Wheel rim for a small skid-steered rental robot, 1,600 a year, one design for all corners. Datum: the wheel's middle plane on its axis, z outward, mm.

The drive hub ends at z 10.25 in a hexagon 12 across flats and 7 long; behind that it is round, Ø11. An M4 thread in its end takes a pan-head screw, head Ø8, from outside. Staff remove the wheel by that screw alone.

The tyre is glued on. It seats at Ø60 on two bands 1.75 wide, from z 14.25 to 16 on each side of the middle, and steps to Ø63.2 for the next 1.5. Between the bands it is hollow; a rubber insert in there, 25 wide with a bore of Ø58.5, is stretched onto the rim. The tyre is 36.5 wide overall, and the rim shouldn't stand out of it.

Loads: 19 N on the axle, 13.5 N sideways at radius 42 while turning, and up to 0.45 N m from the motor. Expect kerb knocks and drops from a table.

1,600 a year pay for a mould, and ABS takes knocks well. The rim is 35 mm wide, inside the tyre's 36.5. Its barrel is Ø60 with a lip of Ø63 at each edge, which locates the tyre; two slides in the mould form the groove between them.

The hexagon socket is 12.1 mm across and 5.5 mm deep, with half a degree of draft, so the motor's torque goes through the flats and not through the screw. At least 1.3 mm of plastic surrounds its corners. The screw clamps a 2.5 mm web on a raised nave, where the driver reaches it easily.

Eight pairs of spokes, 3.8 mm deep, join nave and barrel across a face dished by 5 mm. They keep the sections thin, so the face cools with fewer sink marks. The windows between them open toward the inside of the wheel with one degree of draft, and the core forms them without further slides.

The model, in build123d:

```python
"""Rim."""

import math
from functools import cache
from build123d import *

CLEAR_M4 = 4.5
RIM_R, RIM_LIP_R, RIM_BORE_R, RIM_W, RIM_LIP = 30, 31.5, 28.2, 35, 1.5
RIM_DISH, RIM_NAVE_R, RIM_SEAT, RIM_WEB = 5, 6.5, 12.75, 2.5  # the screw sits on a nave that rises from the dish
SPOKE_PAIRS, SPOKE_DEPTH, SPOKE_ROOT_R, SPOKE_GAP = 8, 3.8, 11, (4.8, 3.2)  # the gap in a pair: at its root, and at the barrel
WEDGE_R, WEDGE_ANGLE = 14.3, 56  # the window between two pairs
HEX_SOCKET = 12.1
HEX_DEPTH = 5.5
RIM_BOSS_R = 8.6
DRAFT = 1
SIDES = (-1, 1)


def tan(degrees):
    return math.tan(math.radians(degrees))


def outline(plane, points):
    """A polygon on a plane; a third number rounds that corner."""
    with BuildSketch(plane) as shape:
        Polygon(*[p[:2] for p in points], align=None)
        for p in points:
            if len(p) > 2:
                fillet(shape.vertices().sort_by_distance((*p[:2], 0))[0], p[2])
    return shape.sketch


def turned(points):
    """A body of revolution about z from its half section."""
    revolve(outline(Plane.XZ, points), Axis.Z)


RIM_FACE = [(CLEAR_M4 / 2, RIM_SEAT), (RIM_NAVE_R - 0.5, RIM_SEAT), (RIM_NAVE_R, RIM_W / 2 - 0.8 - RIM_DISH), (RIM_BORE_R - 0.2, RIM_W / 2 - 0.8), (RIM_BORE_R, RIM_W / 2)]


@cache
def make_rim():
    half, seat = RIM_W / 2, RIM_W / 2 - RIM_LIP
    (dish_r, dish_z), (edge_r, edge_z) = RIM_FACE[2:4]
    floor, boss_z = RIM_SEAT - RIM_WEB, RIM_SEAT - RIM_WEB - HEX_DEPTH
    under = dish_z - SPOKE_DEPTH + RIM_DISH * (RIM_BOSS_R - dish_r) / (edge_r - dish_r)
    with BuildPart() as rim:
        turned([*RIM_FACE[:4], (edge_r + 1, edge_z), (edge_r + 1, edge_z - SPOKE_DEPTH), (edge_r, edge_z - SPOKE_DEPTH), (RIM_BOSS_R, under), (RIM_BOSS_R - 0.2, boss_z), (CLEAR_M4 / 2, boss_z)])
        # a tapered slot inside each pair of spokes and a wedge between two pairs, opening toward the inside of the wheel
        root, tip = (gap / 2 for gap in SPOKE_GAP)
        slot = [(SPOKE_ROOT_R, root, 1.8), (SPOKE_ROOT_R, -root, 1.8), (RIM_R, -tip), (RIM_R, tip)]
        wedge = [(WEDGE_R, 0, 0.8), *[(RIM_R, j * (RIM_R - WEDGE_R) * tan(WEDGE_ANGLE / 2)) for j in SIDES]]
        for k, window in enumerate([slot, wedge] * SPOKE_PAIRS):
            extrude(outline(Plane.XY.offset(half).rotated((0, 0, k * 180 / SPOKE_PAIRS)), window), amount=half - under, dir=(0, 0, -1), taper=-DRAFT, mode=Mode.SUBTRACT)
        with BuildSketch(Plane.XY.offset(floor)) as socket:
            RegularPolygon(HEX_SOCKET / 2, 6, major_radius=False)
        extrude(socket.sketch, amount=HEX_DEPTH + 1, dir=(0, 0, -1), taper=-DRAFT / 2, mode=Mode.SUBTRACT)
        turned([*RIM_FACE[3:], (RIM_LIP_R, half), (RIM_LIP_R, seat), (RIM_R, seat), (RIM_R, -seat), (RIM_LIP_R, -seat), (RIM_LIP_R, -half), (edge_r + RIM_W * tan(DRAFT * 0.7), -half)])
    return rim.part


result = make_rim()
```
